We need the top and rear cover of a lifter's power box, within 610 mm long and 745 mm high, fitting over side frames whose outer faces are 796 mm apart, with its controls facing an operator who stands behind it. From the box's front edge, deck level and centre line, five valve levers, 22 mm thick and 115 mm long, pivot at 525 mm back and 663 mm up, 115 to 275 mm to the right at 40 mm pitch, and point rearward 25° above level, swinging 15° each way. It also takes two displays with 61 mm square bodies, each held by two M4 screws 78 mm apart, a key switch and a second release button for 22.5 mm holes, the button too far from the first, on the console, for one hand to press both, an M22 cable gland, and wires to a console on top, which covers the lid from 85 to 265 mm back and 190 mm to each side, and it clears a steering neck at the rear that is 400 mm wide to 140 mm up and 100 mm wide to 178 mm; 150 a year, outdoors.

Levers that point up and back suit a sloping panel, so I bend one 2 mm DC01 sheet into lid, 45° slope and rear wall. Two 45° bends do it, and there is no seam along them for rain to find. The flat blank is about 1.27 m by 0.8 m, and every opening is laser-cut in it before bending.

The slope cuts 105 mm off the corner, giving a panel 148 mm deep. Five slots of 26 × 116 mm pass the levers through their whole swing. They are open, so the valve beneath them has to stand some rain. The displays sit on the left in 62 mm square cut-outs, with the key and the button between them and the levers.

A 90 × 320 mm window in the lid passes the console's wires. The rear wall is notched in two steps around the neck, with 2 mm clear. The shell is powder-coated after its frames are welded in.

CAD program (CadQuery, mm):

```python
"""Box shell. Lid, control slope and rear wall, drawn as seen from the side."""

from math import atan2, cos, sin
import cadquery as cq

LEG_TOP = 184
DECK_T = 8
DECK_Z = LEG_TOP + DECK_T
WELL_HALF = 200
NECK_Z = 320
NECK_T = 12
NECK_R = 50
BEAM = (60, 30, 4)
NECK_CAP_T = 8
BEAM_TOP = NECK_Z + NECK_T + BEAM[1]
BOX_FRONT = 900
BOX_REAR = 1500
BOX_HALF = 400
BOX_TOP = 930
BOX_SLOPE = 105
SKIN = 2
BOX_L, BOX_H, BOX_IN = BOX_REAR - BOX_FRONT, BOX_TOP - DECK_Z, BOX_HALF - SKIN
SHELL_PATH = [(0, BOX_H - 1), (BOX_L - BOX_SLOPE - 0.4, BOX_H - 1), (BOX_L - 1, BOX_H - BOX_SLOPE - 0.4), (BOX_L - 1, 0)]
PANEL_HOLE, DISPLAY_CUT, DISPLAY_SCREWS, DISPLAY_Y, KEY_Y, GLAND_AT = 22.5, (62, 62), 78, (-330, -248), -20, (24, 719)
RELEASE_AT = (-185, -25)  # the second release button, 390 from the one on the console
LEVER_Y = [115 + 40 * k for k in range(5)]
LEVER_SLOT = (26, 116)
CONSOLE_X = 985
SIDES = (-1, 1)


def block(xs, ys, zs):
    """A block between the given limits."""
    return (
        cq.Workplane("XY")
        .box(xs[1] - xs[0], ys[1] - ys[0], zs[1] - zs[0], centered=False)
        .translate((xs[0], ys[0], zs[0]))
    )


def folded(path, t, r, z0, z1):
    """Sheet of thickness t bent along the mid-line path with inside radius r, from z0 to z1."""
    ways = [atan2(b[1] - a[1], b[0] - a[0]) for a, b in zip(path, path[1:])]
    edges = {1: [], -1: []}
    bends = []
    for (x, y), before, after in zip(path, ways[:1] + ways, ways + ways[-1:]):
        turn = atan2(sin(after - before), cos(after - before))
        for s in SIDES:
            off, way = s * t / 2 / cos(turn / 2), before + turn / 2
            corner = (x - off * sin(way), y + off * cos(way))
            edges[s].append(corner)
            if turn:
                bends.append((corner, r if s * turn > 0 else r + t))
    sheet = (
        cq.Workplane("XY", origin=(0, 0, z0))
        .polyline(edges[-1] + edges[1][::-1])
        .close()
        .extrude(z1 - z0)
    )
    for (x, y), radius in bends:
        sheet = sheet.edges(cq.selectors.NearestToPointSelector((x, y, (z0 + z1) / 2))).fillet(radius)
    return sheet


def window(place, centre, w, h, r, deep=20):
    """The cutter for a window square to the workplane place."""
    return (
        place.pushPoints([centre])
        .box(w, h, deep)
        .edges(cq.selectors.ParallelDirSelector(place.plane.zDir))
        .fillet(r)
    )


DISPLAY_HOLES = [(y, s * DISPLAY_SCREWS / 2) for y in DISPLAY_Y for s in SIDES]

slope = cq.Workplane(
    cq.Plane(origin=(BOX_L - BOX_SLOPE / 2, BOX_H - BOX_SLOPE / 2, 0), xDir=(0, 0, -1), normal=(1, 1, 0))
)

shell = folded(SHELL_PATH, SKIN, SKIN, -BOX_IN, BOX_IN)
shell = shell.cut(
    block((BOX_L - 10, BOX_L + 10), (-1, NECK_Z + NECK_T + 2 - DECK_Z), (-WELL_HALF - 2, WELL_HALF + 2))
)
shell = shell.cut(
    block((BOX_L - 10, BOX_L + 10), (-1, BEAM_TOP + NECK_CAP_T + 2 - DECK_Z), (-NECK_R - 2, NECK_R + 2))
)
for y in LEVER_Y:
    shell = shell.cut(window(slope, (y, 0), *LEVER_SLOT, 3))
for y in DISPLAY_Y:
    shell = shell.cut(window(slope, (y, 0), *DISPLAY_CUT, 2))
for d, centres in [(PANEL_HOLE, [(KEY_Y, 0), RELEASE_AT]), (4.5, DISPLAY_HOLES)]:
    shell = shell.cut(slope.workplane(offset=-5).pushPoints(centres).circle(d / 2).extrude(10))
shell = shell.cut(
    cq.Workplane("YZ", origin=(BOX_L - 5, GLAND_AT[1] - DECK_Z, -GLAND_AT[0])).circle(PANEL_HOLE / 2).extrude(10)
)
under_console = cq.Workplane("XZ", origin=(CONSOLE_X - BOX_FRONT + 80, BOX_H, 0))
shell = shell.cut(window(under_console, (0, 0), 90, 320, 15))  # under the console

result = shell
```
